A mower's cutter has two equal discs, one on each face of a hub flange, turned by 60° to each other. Three blades hang under each. Datum: the spindle's axis.

- Hub: 21.9 mm spigot; flange 50 mm across and 5.5 mm thick, with M4 threads on a 19 mm radius, three for each disc.
- The discs' facing sides are thus 5.5 mm apart.
- Blades: 35 x 18 x 0.6 mm, 2.6 g, on M4 shoulder screws with 9 mm heads, at a radius of 94 mm. They must swing freely.
- Owners change all six blades from below, with the discs in place.
- 2,500 rpm; each blade pulls outward with about 18 N. Stones and roots strike the blades.
- Wet grass. 40,000 a year.

The steady load is small, 18 N at each blade, but the disc must survive stones and stay flat. Glass-filled PA6 does both and is light to spin up. It is moulded 206 mm across and 3 mm thick.

Blade screws are undone often, so their threads are metal: inserts set with heat into cored holes 6.8 mm deep. The bosses round them rise 5 mm above the disc and leave 0.5 mm to the disc above.

Halfway between the blades are three 11 mm holes. With the discs turned by 60°, they line up with the other disc's blade screws and let their heads and the key pass.

Six low ribs stiffen the plate. They start at a radius of 28 mm, just outside the flange, and stand 3 mm high. The 22.1 mm bore centres the disc on the spigot, and three 4.5 mm holes take its screws.

CAD program (FreeCAD, mm):

```python
"""Blade disc."""

from math import cos, radians, sin, tan
import FreeCAD as App
import Part
from FreeCAD import Vector

WALL = 3
CUT_R = 120
BLADE, BLADE_HOLE, BLADES = (35, 18, 0.61), 9, 3  # three blades on each of the two layers
BLADE_R = CUT_R - BLADE[0] + BLADE_HOLE
DISC_R = 103
DISC_BOLTS = 19
UP = Vector(0, 0, 1)
DOWN = Vector(0, 0, -1)


def slope(angle):
    return tan(radians(angle))


def circle(radius, count, first=0):
    return [(radius * cos(radians(first + 360 * k / count)), radius * sin(radians(first + 360 * k / count))) for k in range(count)]


def block(x0, x1, y0, y1, z0, z1, draft=0):
    """A block from z0 to z1, narrowing by the draft."""
    inset = (z1 - z0) * slope(draft)
    # a wedge narrows along y, so it is drawn lying down and then stood up
    wedge = Part.makeWedge(x0, z0, -y1, -y1 + inset, x0 + inset, x1, z1, -y0, -y0 - inset, x1 - inset)
    return wedge.rotated(Vector(0, 0, 0), Vector(1, 0, 0), 90)


def rod(at, way, length, d, draft):
    """A round pin of diameter d at its start, narrowing by the draft (or widening, if that is negative)."""
    return Part.makeCone(d / 2, d / 2 - length * slope(draft), length, at, way)


def posts(spots, top, root, d, draft=0.6):
    """Upright or hanging bosses, d across at their free end."""
    return [rod(Vector(x, y, top), UP if root > top else DOWN, abs(root - top), d, -draft) for x, y in spots]


def holes(spots, mouth, floor, d, draft):
    return [rod(Vector(x, y, mouth), UP if floor > mouth else DOWN, abs(floor - mouth), d, draft) for x, y in spots]


disc = Part.makeCylinder(DISC_R, WALL)
cuts = [Part.makeCylinder(11.05, WALL + 2, Vector(0, 0, -1))]
cuts += [Part.makeCylinder(2.25, WALL + 2, Vector(x, y, -1)) for x, y in circle(DISC_BOLTS, BLADES)]
cuts += [Part.makeCylinder(5.5, WALL + 2, Vector(x, y, -1)) for x, y in circle(BLADE_R, BLADES, 60)]  # to reach the other layer's screws
disc = disc.cut(cuts)

rib = block(28, 64, -1.1, 1.1, 1, WALL + 3, 2)
ribs = [rib.rotated(Vector(0, 0, 0), UP, 30 + 60 * k) for k in range(6)]
disc = disc.fuse(posts(circle(BLADE_R, BLADES), 8, 1, 10.5) + ribs).removeSplitter()
disc = disc.cut(holes(circle(BLADE_R, BLADES), 0, 6.8, 5.04, 0.55))

result = disc
Part.show(result)
```
